- Sun gear of the output stage in a robot joint's planetary gearbox, ratio 5:1 with a fixed ring of 48 teeth.
- It drives three planets: 18 teeth, module 0.5, 20°, no profile shift, 6 mm wide (z = 0 to 6), centres 7.64 mm from the axis.
- It is driven by a steel disc, 2 mm thick, at z = 6.1 to 8.1. The disc's middle can be cut to any shape within 4 mm of the axis.
- Torque 1 N m at peak, up to 1,050 rpm, both directions, greased.
- The next wall is at z = −0.3.
- Quantity: 6,000 a year.

A ratio of 5:1 with a 48-tooth ring gives 12 teeth. So few would be undercut by the hob unless shifted by at least (17 − 12)/17 = 0.29, so I shift them by 0.3. That also suits the planets' centre distance of 7.64 mm.

The gear is too small for a key or a flange: its root is only about 5 mm across. Instead I run the same teeth over the whole length of 8.1 mm and press their end into a matching spline in the disc. One hobbing pass makes both the gear and its drive.

Each planet takes 1/(3 × 0.003) = 111 N, or 111/(6 × 0.5 × 0.22) = 170 MPa at the root. In 16MnCr5, case-hardened, that leaves plenty, and the flanks resist wear. The ends are ground after hardening. The sun isn't thinned; the planets provide the play.

The model, in CadQuery:

```python
"""Second sun."""

import math
import cadquery as cq

DRIVE_CHEEK = 23
MODULE = 0.5
PRESSURE_ANGLE = 20
SUN_TEETH = 12
SHIFT = 0.3
SECOND_WIDTH = 6
GEAR_GAP = 0.1
PLANET_SHIM = (3.1, 6, 0.2)
CARRIER_T = 2
FLANGE_T = 4.1
FLANGE_FLOOR = -DRIVE_CHEEK + FLANGE_T
SECOND_Z = FLANGE_FLOOR + PLANET_SHIM[2] + GEAR_GAP
CARRIER_Z = SECOND_Z + SECOND_WIDTH + GEAR_GAP


def polar(radius, angle):
    return radius * math.cos(math.radians(angle)), radius * math.sin(math.radians(angle))


def tooth_half_angle(teeth, shift, radius, backlash):
    """Half the angle that an involute tooth takes up at that radius."""
    alpha = math.radians(PRESSURE_ANGLE)
    beta = math.acos(min(MODULE * teeth / 2 * math.cos(alpha) / radius, 1))
    thick = MODULE * (math.pi / 2 + 2 * shift * math.tan(alpha)) - backlash
    return math.degrees(thick / (MODULE * teeth) + math.tan(alpha) - alpha - math.tan(beta) + beta)


def tip_d(teeth, shift=0):
    return MODULE * (teeth + 2 + 2 * shift)


def gear_outline(teeth, shift=0, backlash=0, root=None, tip=None, turn=0):
    """Involute teeth, the first on the X axis."""
    tip, root = (tip or tip_d(teeth, shift)) / 2, (root or tip_d(teeth, shift) - 4.5 * MODULE) / 2
    start = max(root, MODULE * teeth / 2 * math.cos(math.radians(PRESSURE_ANGLE)))
    flank = [(r, tooth_half_angle(teeth, shift, r, backlash)) for r in (start, (start + tip) / 2, tip)]
    pitch = 360 / teeth
    outline = cq.Workplane("XY").moveTo(*polar(root, turn - flank[0][1]))
    for k in range(teeth):
        at = turn + k * pitch
        up, down = [polar(r, at - a) for r, a in flank], [polar(r, at + a) for r, a in flank[::-1]]
        if k > 0:
            outline = outline.lineTo(*polar(root, at - flank[0][1]))
        if start > root:
            outline = outline.lineTo(*up[0])
        outline = outline.threePointArc(*up[1:]).lineTo(*down[0]).threePointArc(*down[1:])
        if start > root:
            outline = outline.lineTo(*polar(root, at + flank[0][1]))
    return outline.close()


SUN_L = CARRIER_Z + CARRIER_T - SECOND_Z

result = gear_outline(SUN_TEETH, SHIFT).extrude(SUN_L)
```
